In a micro servo, this piece carries the motor, the angle sensor and the lower end of a gear pin, between a cover and a gear housing, both 23.2 x 12 mm with rims rebated between the corners, 0.7 mm deep from 0.4 mm inside the outer face. From the centre of the lower joint, with the upper joint at z = 10.2, it takes a motor at x = -6.2 (10 mm across, 8 mm flats facing ±x), a 9 x 3.5 mm sensor at x = 5.6 with a 1.2 mm key 3.2 mm further out, both with 3 x 0.8 mm bushes ending at the upper joint, a 1 mm pin at x = -0.5 from z = 7.6, and 1 mm screws at (±10.4, ±4.8). A 9.82 mm wheel turns on the pin from z = 10.35 to 11.15, a gear over the sensor pushes down with 45 N at z = 11.4, and three 1.1 mm wires leave at +x, centred at z = -4.15, through the cover's 4.2 mm slot, in its one end without a rebate; 300,000 a year.

The lower end of every gear axis sits in one deck, so I mould the piece in PA6-GF30, which stays stiff in damp air. Deck and walls are 0.8 mm.

The bushes get 3.02 mm seats. A cross wall and two ribs stand 0.05 mm off the motor's flats and take its reaction torque; three more ribs hold the sensor. The pin is pressed into a 0.99 mm hole, 2.4 mm deep, in the deck and a boss under it.

The 45 N lands on a saddle 1.2 mm high, between radii of 1.6 and 2.4 mm. It spans only 230°, because the wheel on the pin comes within 1.2 mm of the sensor's axis. Its area of 6.4 mm² sees 7 MPa.

Lips 0.35 mm thick enter both neighbours' rebates. At the lower joint's +x end a tongue 3.8 mm long fills the slot instead and squeezes the wires by 0.2 mm. The outside has 0.5° of draft from the lower joint, where the mould parts.

CAD program (CadQuery, mm):

```python
"""Middle case. Motor and sensor housing under the gear deck; z = 0 is the lower seam."""

from math import cos, radians, sin, tan
import cadquery as cq

BODY_L = 23.2
BODY_W = 12
CORNER_R = 0.5
WALL = 0.8  # leaves the widest wheel 0.2 a side
INNER_R = 0.3
DRAFT = 0.5
LEAD_IN = 0.3
COVER_H = 5.5
MIDDLE_H = 10.2
SEAM = COVER_H + MIDDLE_H
LIP_T = 0.35  # the lips that locate the three pieces
LIP_INSET = 0.45  # from the outside
LIP_H = 0.6
LIP_SIDE = 16
LIP_END = 5.4
LIP_TAPER = 5
PLAY = 0.05  # a side, at lips, tongue and pockets
SEAT_PLAY = 0.02  # on the diameter, in the seats that set the gears' centres
SCREW_X = 10.4
SCREW_Y = 4.8
SCREW_HOLE_D = 1.3  # at the lower seam
BOSS_R = 1.25
OUTPUT_X = 5.6
CENTRES = 6.1
PIN_X = OUTPUT_X - CENTRES
MOTOR_CENTRES = 5.7
MOTOR_X = PIN_X - MOTOR_CENTRES
STAGE_1_FACE = 0.8
WHEEL_GAP = 0.25  # between wheels that lie over each other
DECK_BOSS_H = 0.15
SCAR_D = 1.55  # the counterbore under a gear that clears the scar of its ring gate
SCAR_DEPTH = 0.35
GEAR_1_Z = SEAM + DECK_BOSS_H
GEAR_2_Z = GEAR_1_Z + STAGE_1_FACE + WHEEL_GAP
SADDLE_R = (1.6, 2.4)  # the deck's thrust seat under the second gear
SADDLE_ANGLE = 230  # open toward the first wheel
PIN_D = 1
PIN_L = 12
PIN_PRESS = 0.01  # takes out the play; the two blind seats keep the pin in
PIN_Z = 13.1
PIN_BOSS_D = 2.7
MOTOR_FLATS = 8
MOTOR_BUSH_D = 3
RIB_T = 0.9  # at the root
MOTOR_RIB_H = 6
MOTOR_RIB_Y = 1.5
POT_D = 9
POT_H = 3.5
POT_BUSH_D = 3
POT_KEY_D = 1.2
POT_KEY_X = 3.2
WIRE_D = 1.1
LEAD_GRIP = 0.2  # the tongue squeezes the insulation by this much
SLOT_W = 3.7
SLOT_TAPER = 3


def corners(solid):
    """The solid at each of the four screws."""
    return cq.Workplane().rarray(2 * SCREW_X, 2 * SCREW_Y, 2, 2).eachpoint(lambda loc: solid.moved(loc))


def cylinder(x, z, d, height):
    return cq.Workplane(origin=(x, 0, z)).circle(d / 2).extrude(height)


def circle_at(part, x, y, z, d):
    return part.edges("%CIRCLE").filter(lambda e: (e.Center() - cq.Vector(x, y, z)).Length + abs(e.radius() - d / 2) < 0.03)


def room(height):
    """The drafted inside of a case piece from its seam, less the four screw bosses."""
    boss = cq.Solid.makeCone(BOSS_R, BOSS_R + height * tan(radians(DRAFT)), height)
    return (
        cq.Workplane()
        .rect(BODY_L - 2 * WALL, BODY_W - 2 * WALL)
        .extrude(height, taper=DRAFT)
        .cut(corners(boss))
        .edges()
        .filter(lambda e: e.BoundingBox().zlen > height / 2)
        .filter(lambda e: max(abs(e.Center().x) - SCREW_X, abs(e.Center().y) - SCREW_Y) > PLAY)
        .fillet(INNER_R + 2 * PLAY)
        .faces(">Z")
        .edges()
        .fillet(INNER_R)
    )


def hanging(outline, z, depth, taper):
    """Drafted prisms that hang from height z and narrow downward."""
    return outline.extrude(depth, taper=taper).mirror("XY").translate((0, 0, z))


def lip_outline(ends):
    """Strips along both side walls and the end walls named (-1, 1)."""
    inset = LIP_INSET + LIP_T / 2
    return (
        cq.Workplane()
        .pushPoints([(0, side * (BODY_W / 2 - inset)) for side in (-1, 1)])
        .rect(LIP_SIDE, LIP_T)
        .pushPoints([(end * (BODY_L / 2 - inset), 0) for end in ends])
        .rect(LIP_T, LIP_END)
    )


def slot_width(drop):
    """The lead's slot, so far under the lower seam."""
    return SLOT_W + 2 * (COVER_H - WALL - drop) * tan(radians(SLOT_TAPER))


deck = MIDDLE_H - WALL
pin_floor = PIN_Z - COVER_H
motor_face = MOTOR_FLATS / 2 + PLAY
tongue_h = COVER_H - WALL - WIRE_D + LEAD_GRIP

outline = cq.Sketch().rect(BODY_L, BODY_W).vertices().fillet(CORNER_R)
case = cq.Workplane().placeSketch(outline).extrude(MIDDLE_H, taper=DRAFT).cut(room(deck))

# the motor's pocket: a cross wall and two ribs at its flats
pocket = (
    cq.Workplane()
    .pushPoints([(MOTOR_X + motor_face + RIB_T / 2, 0)])
    .rect(RIB_T, BODY_W - WALL)
    .pushPoints([(MOTOR_X - motor_face - RIB_T / 2, y) for y in (MOTOR_RIB_Y, -MOTOR_RIB_Y)])
    .rect(RIB_T, RIB_T)
)
case = case.union(hanging(pocket, deck, MOTOR_RIB_H, DRAFT))

# the potentiometer's seat: three ribs and the pin's boss
seat = (
    cq.Workplane(origin=(OUTPUT_X, 0, 0))
    .polarArray(POT_D / 2 + PLAY + RIB_T / 2, -90, 180, 3)
    .rect(RIB_T, RIB_T)
)
case = case.union(hanging(seat, deck, POT_H, DRAFT))
boss_h = deck - pin_floor + WALL
pin_boss = cq.Solid.makeCone(
    PIN_BOSS_D / 2 - boss_h * tan(radians(DRAFT)), PIN_BOSS_D / 2, boss_h, cq.Vector(PIN_X, 0, deck - boss_h)
)
case = case.union(cq.Workplane(obj=pin_boss))
case = case.union(cylinder(PIN_X, MIDDLE_H, PIN_BOSS_D, DECK_BOSS_H))

# the saddle on which the second gear and the output gear stand: it leads a push on the horn into the deck
inner, outer = SADDLE_R
c, s = cos(radians(SADDLE_ANGLE / 2)), sin(radians(SADDLE_ANGLE / 2))
saddle = (
    cq.Workplane(origin=(OUTPUT_X, 0, MIDDLE_H))
    .moveTo(inner * c, -inner * s)
    .threePointArc((inner, 0), (inner * c, inner * s))
    .lineTo(outer * c, outer * s)
    .threePointArc((outer, 0), (outer * c, -outer * s))
    .close()
    .extrude(GEAR_2_Z - SEAM)
)
case = case.union(saddle)

# lips at both seams
case = case.union(lip_outline((-1, 1)).extrude(LIP_H, taper=LIP_TAPER).translate((0, 0, MIDDLE_H)))
case = case.union(hanging(lip_outline((-1,)), 0, LIP_H, LIP_TAPER))

# the tongue that closes the cover's slot and pinches the lead
tongue = (
    cq.Workplane(origin=(BODY_L / 2 - WALL / 2, 0, 0))
    .rect(WALL, slot_width(0) - 2 * PLAY)
    .workplane(offset=-tongue_h)
    .rect(WALL - 2 * tongue_h * tan(radians(DRAFT)), slot_width(tongue_h) - 2 * PLAY)
    .loft(ruled=True)
)
case = case.union(tongue)

# seats in the deck and screw holes
case = case.cut(cylinder(PIN_X, pin_floor, PIN_D - PIN_PRESS, PIN_L))
for x, d in (
    (MOTOR_X, MOTOR_BUSH_D + SEAT_PLAY),
    (OUTPUT_X, POT_BUSH_D + SEAT_PLAY),
    (OUTPUT_X + POT_KEY_X, POT_KEY_D + 2 * PLAY),
):
    case = case.cut(cylinder(x, deck, d, WALL))
    case = circle_at(case, x, 0, deck, d).chamfer(LEAD_IN)
scar_floor = MIDDLE_H + DECK_BOSS_H - SCAR_DEPTH
case = case.cut(cylinder(PIN_X, scar_floor, SCAR_D, SCAR_DEPTH))
case = circle_at(case, PIN_X, 0, scar_floor, PIN_D).chamfer(LEAD_IN / 2)
screw_hole = cq.Solid.makeCone(SCREW_HOLE_D / 2, SCREW_HOLE_D / 2 - MIDDLE_H * tan(radians(DRAFT)), MIDDLE_H)
case = case.cut(corners(screw_hole))

result = case
```
